- Keeps the stray field of a nearby brake magnet away from a magnetic angle chip.
- Datum: the encoder board's rear face on the shaft axis. The chip is on the front face and reads a magnet on the shaft's end, 1.1 mm in front of it. The brake begins 19.4 mm in front of the datum.
- Board: 37.6 mm diameter, 1.2 mm thick, held by M2.5 screws on a 31.4 mm circle at 0°, 120° and 240°; their heads are 1.5 mm high. Its rear carries copper near the middle and none outside a radius of 13 mm.
- A test probe must reach a pad on the rear, 7 mm from the axis at 90°. All angles run anticlockwise, seen from the front.
- A flat row of six wires, 5.7 mm wide, leaves sideways at 180° from a plug 8 mm wide on the front face.
- Room: 2.6 mm behind the datum, 9.4 mm in front, 43 mm diameter.
- Yearly need: 10,000.

Only a magnetic material draws the field aside, so this is a steel cup that encloses the board from behind. Its open side faces the brake, because the shaft's magnet must reach the chip, so the cup can weaken the stray field but not shut it out. How much still reaches the chip is to be measured: hold the shaft still and compare the angle read with the brake's coil on and off, then do the same a quarter turn on, because a stray field in line with the magnet's own does not shift the angle. DC01 of 0.6 mm can be drawn in one stage at this shallow depth, and is zinc plated afterwards.

The cup's bore is 40.6 mm, 1.5 mm clear of the board all round. Its wall reaches 6.4 mm in front of the datum, past the chip.

A flat floor could short the copper. The middle is therefore domed 1 mm off the board, and only the rim outside a radius of about 13 mm lies on it, where the three screws clamp. The floor and screw heads together take 2.1 mm of the 2.6 mm behind the board, which is why the heads must be low.

A 3 mm hole in the dome admits the probe. A slot 9 mm wide, open to the cup's edge, lets the shield drop over wires that are already plugged in.

The part in build123d (millimetres):

```python
"""Encoder shield. Its z points to the front, from the rear face of the floor's rim; the datum, the board's rear face, is at z = 0.6."""

import math
from build123d import *

POST_PCD = 31.4
THIN_BOARD_T = 1.2
SHIELD_BORE, SHIELD_T, SHIELD_H, SHIELD_CORNER, SHIELD_WINDOW = 40.6, 0.6, 7, 1.5, (9, 2.6)
DOME_R, DOME_H, DOME_SLOPE, DOME_BLEND = 12.4, 1, 30, 1.5  # the shield's floor stands off the board's copper
PROBE_AT = (0, 7)
PROBE_D = 3
BOARD_HOLE = 2.7
ENCODER_SOCKET = (8, 2.9, 4.25)


def polar(r, angle):
    return r * math.cos(math.radians(angle)), r * math.sin(math.radians(angle))


def circle_of(pcd, count, first=0):
    return [polar(pcd / 2, first + 360 * k / count) for k in range(count)]


def lean(length, angle):
    return length * math.tan(math.radians(angle))


POST_SPOTS = circle_of(POST_PCD, 3)


def lathe_section(points):
    """The half section through (radius, z) points; a third number rounds that corner."""
    return Plane.XZ * outline(points)


def outline(points):
    with BuildSketch() as sketch:
        with BuildLine():
            Polyline(*[point[:2] for point in points], close=True)
        make_face()
        for radius in {point[2] for point in points if len(point) > 2}:
            spots = [Vector(point[:2]) for point in points if point[2:] == (radius,)]
            fillet([v for v in sketch.vertices() if any((Vector(v) - spot).length < 1e-5 for spot in spots)], radius)
    face = sketch.sketch.face()
    return face if face.normal_at().Z > 0 else -face


SHIELD_WINDOW_Z = SHIELD_T + THIN_BOARD_T + ENCODER_SOCKET[1] / 2


def shield_wall(off):
    """The cup's outline, so far outside its inner face. Only the rim of its floor lies on the board, where that has no copper."""
    r, floor, foot = SHIELD_BORE / 2 + off, SHIELD_T - off, DOME_R + lean(off, DOME_SLOPE / 2)
    dome = [(0, floor - DOME_H), (foot - lean(DOME_H, 90 - DOME_SLOPE), floor - DOME_H, DOME_BLEND + off), (foot, floor, DOME_BLEND + SHIELD_T - off)]
    return dome + [(r, floor, SHIELD_CORNER + off), (r, SHIELD_H), (0, SHIELD_H)]


with BuildPart() as shield:
    revolve(lathe_section(shield_wall(SHIELD_T)), Axis.Z)
    revolve(lathe_section(shield_wall(0)), Axis.Z, mode=Mode.SUBTRACT)
    with Locations(*POST_SPOTS):
        Hole(BOARD_HOLE / 2)
    with Locations(PROBE_AT):
        Hole(PROBE_D / 2)
    with BuildSketch(Plane.YZ):  # the encoder cable's way, open to the rim
        with Locations((0, SHIELD_WINDOW_Z - SHIELD_WINDOW[1] / 2)):
            RectangleRounded(SHIELD_WINDOW[0], SHIELD_H, 1, align=(Align.CENTER, Align.MIN))
    extrude(amount=-SHIELD_BORE, mode=Mode.SUBTRACT)

result = shield.part
```
